- Closes a small servo from below and keeps its circuit board from rattling under engine vibration.
- Datum: centre of the underside, z up, mm. The seam to the metal layer above is at z 5.6, outline 23 x 12, R0.8.
- That layer's rails hang into this part, with locating faces at x -10.4 and at y ±4.9 (x 1.5 to 8.45).
- Board: 20.4 x 9.5 x 0.8, underside z 2.2, its four corners cut away beyond x ±8.35 and y ±2.85 (R1.4 inside). The rails bear on its top, and components hang below it.
- Motor: 10 across, axis x -4.35, reaching down to z 3.9.
- Connector at the +x end: body 5.9 wide, z 3.0 to 5.5. It must reach the outside.
- Four 1.4 screws at (±10.1, ±4.6), heads 2.5 across and 0.8 high, seated at z 0.9. They clamp the whole case.
- 30,000 a year.

The part is a shallow tray, moulded in PBT-GF30 in a mould parted at the rim. Floor and walls are 1 thick, with 0.5 degrees of draft. This leaves 1.2 under the board for components.

Five ridged ribs, four on the side walls and one on the end wall, rise to z 2.35. That is 0.15 above the board's underside, so tightening the screws nips a board of the full 0.8 against the rails. Such board is commonly sold to ±0.08, and ridges only 0.04 above the underside would lie 0.04 clear of one of 0.72 and not hold it. At z 2.35 they nip every board, by 0.07 to 0.23. The ridges are narrow, 0.4 at their foot at z 2, so they give way without bending the board.

Corner posts carry the screw force up to the rim. Recesses 0.9 deep sink the heads, and ledges of R2.4 up to z 2 keep 1.1 of plastic above them.

The side walls are relieved to 10.3 across round the motor, because the 10 mm room would touch it. A notch 6.1 wide at the rim, between two posts, lets the connector out.

The model, in FreeCAD:

```python
"""Bottom case."""

import math
import FreeCAD as App
import Part
from FreeCAD import Vector

LENGTH, WIDTH, CORNER_R = 23, 12, 0.8
BOTTOM_H = 5.6
WALL, DRAFT, LEAD_IN, INSIDE_R = 1, 0.5, 0.3, 0.3
ROOM_L, ROOM_W = LENGTH - 2 * WALL, WIDTH - 2 * WALL
SCREW_X, SCREW_Y = 10.1, 4.6
SCREW_HOLE_D = 1.6
BOSS_R = 1.55
SCREWS = [(i * SCREW_X, j * SCREW_Y) for i in (1, -1) for j in (1, -1)]
MODULE_1, PINION_1_COUNT, WHEEL_1_COUNT = 0.2, 9, 41
OUTPUT_X, CENTRES = 6, 5.35
PIN_X = OUTPUT_X - CENTRES
MOTOR_X = PIN_X - MODULE_1 * (PINION_1_COUNT + WHEEL_1_COUNT) / 2
MOTOR_D = 10
BOTTOM_EDGE_R, HEAD_RECESS_R, HEAD_RECESS_H = 0.3, 1.5, 0.9
LEDGE_R, LEDGE_Z, POST_R = 2.4, 2, 1.2
MOTOR_ROOM_D = MOTOR_D + 0.3  # the side walls stay clear of the can
NIP_XS, NIP_T, NIP_L, NIP = (2.5, 7.4), 0.8, 1, 0.15  # ridged ribs that the case screws press against the board, opposite its seats
RIDGE_T = 0.4  # at the ridge's foot, which stands clear of the ledges; the ridge gives way to suit boards of 0.72 to 0.88
BOARD_T = 0.8
BOARD_Z = 2.2
BOARD_TOP = BOARD_Z + BOARD_T
SOCKET_PLAY = 0.1
QUADRANTS = [(1, 1), (-1, 1), (-1, -1), (1, -1)]


def lean(height, degrees=DRAFT):
    """How far a drafted wall leans over a height."""
    return height * math.tan(math.radians(degrees))


def line(start, end):
    """A straight edge."""
    return Part.LineSegment(start, end).toShape()


def rounded_rectangle(length, width, radius, z):
    """The outline of a rectangle with round corners, centred on the z axis."""
    x, y = length / 2 - radius, width / 2 - radius
    bulge = radius * math.sqrt(0.5)
    edges = []
    last = Vector(length / 2, -y, z)
    for i, j in QUADRANTS:
        points = [
            Vector(i * length / 2, j * y, z),
            Vector(i * (x + bulge), j * (y + bulge), z),
            Vector(i * x, j * width / 2, z),
        ]
        if i * j < 0:
            points.reverse()
        edges += [line(last, points[0]), Part.Arc(*points).toShape()]
        last = points[-1]
    return Part.Wire(edges)


def cross_outline(length, width, inset, z):
    """A rectangle less the bottom case's four corner posts, which it clears by inset."""
    post_x, post_y = SCREW_X - BOSS_R - inset, SCREW_Y - BOSS_R - inset
    radius = POST_R + inset
    middle = radius * (1 - math.sqrt(0.5))
    edges = []
    last = Vector(length / 2, -post_y, z)
    for i, j in QUADRANTS:
        points = [
            Vector(i * length / 2, j * post_y, z),
            Vector(i * (post_x + radius), j * post_y, z),
            Vector(i * (post_x + middle), j * (post_y + middle), z),
            Vector(i * post_x, j * (post_y + radius), z),
            Vector(i * post_x, j * width / 2, z),
        ]
        if i * j < 0:
            points.reverse()
        a, b, c, d, e = points
        edges += [line(last, a), line(a, b), Part.Arc(b, c, d).toShape(), line(d, e)]
        last = e
    return Part.Wire(edges)


def make_cross(length, width, inset, height, degrees):
    """A cross that hangs from the top of the case and narrows downwards."""
    d = lean(height, degrees)
    top = cross_outline(length, width, inset, BOTTOM_H)
    bottom = cross_outline(length - 2 * d, width - 2 * d, inset + d, BOTTOM_H - height)
    return Part.makeLoft([bottom, top], True, True)


def make_bottom_skin():
    """The outside of the bottom case, with a recess under each corner for a screw head."""
    d = lean(BOTTOM_H)
    bottom = rounded_rectangle(LENGTH - 2 * d, WIDTH - 2 * d, CORNER_R - d, 0)
    top = rounded_rectangle(LENGTH, WIDTH, CORNER_R, BOTTOM_H)
    skin = Part.makeLoft([bottom, top], True, True)
    skin = skin.makeFillet(BOTTOM_EDGE_R, [e for e in skin.Edges if e.CenterOfMass.z < 0.01])
    outline = rounded_rectangle(4 * HEAD_RECESS_R, 4 * HEAD_RECESS_R, HEAD_RECESS_R, 0)
    recess = Part.Face(outline).extrude(Vector(0, 0, HEAD_RECESS_H))
    x, y = SCREW_X + HEAD_RECESS_R, SCREW_Y + HEAD_RECESS_R
    return skin.cut([recess.translated(Vector(i * x, j * y, 0)) for i, j in QUADRANTS])


room = make_cross(ROOM_L, ROOM_W, 0, BOTTOM_H - WALL, DRAFT)
room = room.makeFillet(INSIDE_R, [e for e in room.Edges if e.CenterOfMass.z < WALL + 0.01])
lead_in = make_cross(ROOM_L + 2 * LEAD_IN, ROOM_W + 2 * LEAD_IN, -LEAD_IN, 1.5 * LEAD_IN, 45)
# Room for the motor's rear end, down to the board
motor_room_h = BOTTOM_H - BOARD_TOP
motor_room = Part.makeCone(
    MOTOR_ROOM_D / 2 - lean(motor_room_h), MOTOR_ROOM_D / 2, motor_room_h, Vector(MOTOR_X, 0, BOARD_TOP)
)
room = room.fuse(lead_in).fuse(motor_room).removeSplitter()
# Ledges over the recesses of the screw heads
room = room.cut([Part.makeCylinder(LEDGE_R, LEDGE_Z, Vector(x, y, 0)) for x, y in SCREWS])
# Notch for the socket, between two posts
half, sill = SCREW_Y - BOSS_R, BOARD_TOP - SOCKET_PLAY
foot = lean(BOTTOM_H - sill)
notch = [(foot - half, sill), (half - foot, sill), (half, BOTTOM_H), (-half, BOTTOM_H), (foot - half, sill)]
notch = Part.Face(Part.makePolygon([Vector(SCREW_X, y, z) for y, z in notch]))
room = room.fuse(notch.extrude(Vector(2 * WALL, 0, 0))).removeSplitter()

rib = [
    (-NIP_T / 2, WALL / 2),
    (NIP_T / 2, WALL / 2),
    (NIP_T / 2, LEDGE_Z),
    (RIDGE_T / 2, LEDGE_Z),
    (0, BOARD_Z + NIP),
    (-RIDGE_T / 2, LEDGE_Z),
    (-NIP_T / 2, LEDGE_Z),
    (-NIP_T / 2, WALL / 2),
]
rib = Part.Face(Part.makePolygon([Vector(x, 0, z) for x, z in rib])).extrude(Vector(0, -NIP_L, 0))

case = make_bottom_skin().cut(room)
# Ribs that nip the board: two on each side wall, one on the motor's end wall
places = [(Vector(x, side * ROOM_W / 2, 0), 90 - 90 * side) for x in NIP_XS for side in (1, -1)]
places.append((Vector(-ROOM_L / 2, 0, 0), 90))
ribs = [rib.rotated(Vector(0, 0, 0), Vector(0, 0, 1), angle).translated(place) for place, angle in places]
case = case.multiFuse(ribs).removeSplitter()
case = case.cut([Part.makeCylinder(SCREW_HOLE_D / 2, BOTTOM_H, Vector(x, y, 0)) for x, y in SCREWS])

result = case.removeSplitter()
Part.show(result)
```
